Please design the support that holds the motor cables upright on the robot's turning column. It stands on a flat, painted deck with two M6 threads, 26 mm apart. Take the middle between them as zero.

The support carries two bought clamps on a vertical face 23 mm outward from that point, both gripping a vertical cable. The upper is 60 mm wide and 24 mm high, centred 170 mm above the deck, with two M5 screws 47 mm apart. The lower is 42 mm wide and 16 mm high, centred at 82 mm, with two M4 screws 30 mm apart. There's no room for nuts behind them.

Allow 35 N at the upper clamp in any direction, the weight of all the arm's wiring. The hall is damp. We build 400 robots a year, with one of these on each.

A single folded angle does this: a foot on the deck and an upright for the clamps. It's S355 sheet, laser cut, bent once and zinc plated against the damp.

With no room for nuts, the clamp screws need threads in the sheet itself, and 5 mm gives the M5 six turns. The same thickness keeps the upright stiff: 35 N at 170 mm bends a 60 by 5 mm section to 24 MPa and moves it 0.4 mm. In 3 mm sheet it would move 2 mm.

The width is the upper clamp's 60 mm. The upright ends at 184 mm, 2 mm above that clamp. The bend has a 7.5 mm inner radius, one and a half thicknesses, and ends 12.5 mm from the outer face, so the M6 heads, centred at 23 mm, sit on flat metal.

The part in FreeCAD (millimetres):

```python
"""Harness mast. z = 0 is the deck; y = 0 is the face that carries the clamps, 23 mm outward from the middle between the M6 screws, and y runs inward."""

import math
import FreeCAD as App
import Part
from FreeCAD import Vector

CLEARANCE = {3: 3.4, 4: 4.5, 5: 5.5, 6: 6.6, 8: 9, 10: 11, 12: 13.5, 16: 17.5}
WIDE_BEND = 1.5  # inner radius of bends in S355, in thicknesses


def pair(pitch, y=0):
    return [(-pitch / 2, y), (pitch / 2, y)]


HOSE_CLAMP = {"size": 5, "spots": pair(47)}
CABLE_CLAMP = {"size": 4, "spots": pair(30)}
ANGLE = {"thick": 5, "foot": 33, "size": 6, "spots": pair(26, 23)}
MAST = {"wide": 60, "high": 184, "reach": 170}
MAST_CLAMP = 82  # where the elbow's cable leaves the column


def bent_sheet(wide, high, foot, thick, bend=1):
    """An upright sheet with its foot bent inward; bend is the inner radius in thicknesses."""
    outer = (1 + bend) * thick
    inner = outer - thick

    def point(y, z):
        return Vector(-wide / 2, y, z)

    def middle(radius):
        return point(outer - radius * math.sqrt(0.5), outer - radius * math.sqrt(0.5))

    section = Part.Wire([
        Part.LineSegment(point(foot, 0), point(outer, 0)).toShape(),
        Part.Arc(point(outer, 0), middle(outer), point(0, outer)).toShape(),
        Part.LineSegment(point(0, outer), point(0, high)).toShape(),
        Part.LineSegment(point(0, high), point(thick, high)).toShape(),
        Part.LineSegment(point(thick, high), point(thick, outer)).toShape(),
        Part.Arc(point(thick, outer), middle(inner), point(outer, thick)).toShape(),
        Part.LineSegment(point(outer, thick), point(foot, thick)).toShape(),
        Part.LineSegment(point(foot, thick), point(foot, 0)).toShape(),
    ])
    return Part.Face(section).extrude(Vector(wide, 0, 0))


def angle_holes():
    thick = ANGLE["thick"]
    holes = [Part.makeCylinder(CLEARANCE[ANGLE["size"]] / 2, thick + 2, Vector(x, y, -1))
             for x, y in ANGLE["spots"]]
    for clamp, height in [(HOSE_CLAMP, MAST["reach"]), (CABLE_CLAMP, MAST_CLAMP)]:
        for x, z in clamp["spots"]:
            holes.append(Part.makeCylinder(clamp["size"] / 2, thick + 2, Vector(x, -1, height + z), Vector(0, 1, 0)))
    return holes


bracket = bent_sheet(MAST["wide"], MAST["high"], ANGLE["foot"], ANGLE["thick"], WIDE_BEND)
bracket = bracket.cut(angle_holes())

result = bracket
Part.show(result)
```
